Two free rollers on top of a robot's wrist let the arm lean on ledges and slide along them. You're designing what holds the rollers.

It sits on a flat 94 mm wide. Measure from the middle of its four M6 threads, which lie at x = ±25, y = ±22 and take 9 mm of screw. The flat's front edge is at x = -43, and the rollers must stand at least 20 mm beyond it, so that they touch first.

The rollers are 90 mm across and 37.7 mm wide, side by side on a shoulder screw along Y. Its shoulder is 12 mm in diameter and 84 mm long, followed by 8 mm of M10 thread. The outer arm with its load of 200 kg leans on them with up to 3.2 kN. Mud and rain; one per robot, 30 a year.

The shoulder screw settles the width. Its 84 mm shoulder passes one 8 mm cheek and a 76 mm slot, and its thread fills the other 8 mm cheek. The rollers keep 0.6 mm of side play in total.

I put the axis at x = -22 and 53 mm up. The rollers then reach 24 mm past the front edge and run 1 mm above the 7 mm base. The cheeks slope from the full length of the base up to a 14 mm radius round the pin. If 3.2 kN pushes along X, the cheeks' roots see about 7 MPa, so the thread sets their thickness, not the load.

It is milled from 6061-T6 block, the slot from above and the pin holes from each side. The four M6 screws are countersunk, because the rollers pass too close over the front two for raised heads.

The part in build123d (millimetres):

```python
"""Caster fork. On top of the wrist, for the rollers that the arm leans on."""

import math
from types import SimpleNamespace as Sizes
from build123d import *

CASTER = Sizes(x=-45, lead=-22, z=53, r=45, half=46, cheek=8, base=7, screws=[(x, y) for x in (-25, 25) for y in (-22, 22)])
CLEAR = {3: 3.4, 4: 4.5, 5: 5.5, 6: 6.6, 8: 9, 10: 11, 12: 13.5}
UP = (0, 0, 1)
AFT = (1, 0, 0)
LEFT = (0, -1, 0)
RIGHT = (0, 1, 0)
CUT = Mode.SUBTRACT


def polar(r, angle, about=(0, 0)):
    return about[0] + r * math.cos(math.radians(angle)), about[1] + r * math.sin(math.radians(angle))


def at(x, y, z, way=UP, across=None):
    """A place whose Z points out of the face."""
    way = Vector(way).normalized()
    return Plane(origin=(x, y, z), x_dir=across or (RIGHT if abs(way.X) > 0.99 else Vector(AFT) - way * way.X), z_dir=way).location


def wrap(circles):
    """For each circle (x, y, r), taken anticlockwise: the angles at which a taut band meets and leaves it."""
    leave = [math.degrees(math.atan2(b[1] - a[1], b[0] - a[0]) - math.acos((a[2] - b[2]) / math.dist(a[:2], b[:2]))) for a, b in zip(circles, circles[1:] + circles[:1])]
    return [(leave[i - 1], leave[i - 1] + (leave[i] - leave[i - 1]) % 360) for i in range(len(circles))]


def band(circles, plane=Plane.XY):
    """The sketch inside a taut band round circles."""
    turns = wrap(circles)
    with BuildSketch(plane) as s:
        with BuildLine():
            for c, (meet, leave), d in zip(circles, turns, circles[1:] + circles[:1]):
                if c[2]:
                    ThreePointArc(*[polar(c[2], a, c) for a in (meet, (meet + leave) / 2, leave)])
                Line(polar(c[2], leave, c), polar(d[2], leave, d))
        make_face()
    return s.sketch


def spun(points, places=(Location(),), mode=Mode.ADD):
    """Revolves a profile of (r, z) about the Z of each place."""
    solid = Solid.revolve(Face(Wire.make_polygon([(r, 0, z) for r, z in points])), 360, Axis.Z)
    add([place * solid for place in places], mode=mode)


def block(x, y, z, mode=Mode.ADD):
    """A box between pairs of bounds."""
    add(Solid.make_box(x[1] - x[0], y[1] - y[0], z[1] - z[0], Plane((x[0], y[0], z[0]))), mode=mode)


def rod(d, z0, z1, places=(Location(),), mode=Mode.ADD):
    spun([(0, z0), (d / 2, z0), (d / 2, z1), (0, z1)], places, mode)


def holes(places, d, depth):
    rod(d, -depth, 0, places, CUT)


def countersunk(places, m, depth, below=0.0):
    r, mouth = CLEAR[m] / 2, 1.12 * m + below
    spun([(0, 0), (mouth, 0), (r, r - mouth), (r, -depth), (0, -depth)], places, CUT)


c = CASTER
with BuildPart() as p:
    extrude(band([(-40, 0, 0), (48, 0, 0), (48, c.base, 0), (c.lead, c.z, 14), (-40, c.base, 0)], Plane.XZ), amount=c.half, both=True)
    block((-50, 50), (c.cheek - c.half, c.half - c.cheek), (c.base, 80), CUT)
    countersunk([at(x, y, c.base) for x, y in c.screws], 6, c.base)
    holes([at(c.lead, c.half, c.z, RIGHT)], 12, c.cheek)
    holes([at(c.lead, -c.half, c.z, LEFT)], 10, c.cheek)

result = p.part
```
